Please design the front surround for a group of six jacks; it also has to hold their circuit board to the panel. We need 60,000 a year.

Datum: group centre on the front of a steel plate. The plate is 1.5 mm thick plus 0.12 of coat, with an opening 105.2 × 16.9 (corner radius 3). The jacks fill 91.4 × 16.0 and end at z = +2, where the surround should be flush.

Behind the plate lies a 13 mm frame, whose opening is 104.8 long and needs locating lengthwise. Then comes the board, its face at z = -14.5, with 3.2 mm holes at x = ±49.3, y = ±5.2. Tapping screws of 2.9 mm come through them from behind and reach 8.9 mm past that face.

A 30 N push on an end plug pulls 13 N on each of the two nearer screws. When the panel is reversed, ribs 27.4 mm apart guide the surround's long sides. Dry rooms, V-0.

One moulding in black ABS V0 does both jobs: a 2 mm rim in front and four bosses behind. It parts at the rim's back, and the core forms the opening and the bosses without slides.

The bosses are 14.5 mm long, exactly bare plate plus frame, and stand on the board. The plate's coat is then what gets squeezed, and the bosses take any surplus force from the screws. They are 5.8 mm across, twice the screw, with 2.4 mm pilot holes. The 8.9 mm of thread is three diameters, ample for 13 N. The pilots stop at the rim, so the front stays closed. The bosses' outer sides clear the frame's opening by 0.2 mm and so locate it.

The rim is 107.6 × 27 mm: it hides the plate's opening and runs between the ribs with 0.2 mm a side. Its own opening, 91.9 × 16.3 mm, clears the jacks by 0.1 to 0.3 mm. A bevel 2.2 mm wide softens the edge.

The part in CadQuery (millimetres):

```python
"""Bezel."""

import cadquery as cq

FINE_DRAFT = 0.5
BRACKET_H = 38.5
PLATE_T = 1.5
BEZEL_L, BEZEL_W, BEZEL_T, BEVEL_W, BEVEL_H = 107.6, 27, 2, 2.2, 1
BEZEL_OPEN_L, BEZEL_OPEN_W = 91.9, 16.3
BOSS_X, BOSS_Y, BOSS_D, PILOT_D = 49.3, 5.2, 5.8, 2.4  # the bosses stand on the board; the plate's coat gives the nip that clamps it
JACK_H = 16.5
PLATE_TOP = BRACKET_H + PLATE_T
BOARD_TOP = PLATE_TOP + BEZEL_T - JACK_H
BOSS_H = PLATE_TOP - BOARD_TOP


def corners(x, y):
    return [(i * x, j * y) for i in (-1, 1) for j in (-1, 1)]


BOSSES = corners(BOSS_X, BOSS_Y)

bezel = (
    cq.Workplane("XY")
    .rect(BEZEL_L, BEZEL_W)
    .extrude(BEZEL_T - BEVEL_H, taper=2)
    .faces(">Z")
    .wires()
    .toPending()
    .workplane(offset=BEVEL_H)
    .rect(BEZEL_L - 2 * BEVEL_W, BEZEL_W - 2 * BEVEL_W)
    .loft()
)
opening = (
    cq.Workplane("XY")
    .rect(BEZEL_OPEN_L, BEZEL_OPEN_W)
    .extrude(BEZEL_T, taper=FINE_DRAFT)
)
# bosses reach through the plate to the board
bosses = (
    cq.Workplane("XY")
    .pushPoints(BOSSES)
    .circle(BOSS_D / 2)
    .extrude(-BOSS_H, taper=FINE_DRAFT)
)
pilots = (
    cq.Workplane("XY")
    .workplane(offset=-BOSS_H)
    .pushPoints(BOSSES)
    .circle(PILOT_D / 2)
    .extrude(BOSS_H, taper=FINE_DRAFT)
)

result = bezel.cut(opening).union(bosses).cut(pilots)
```
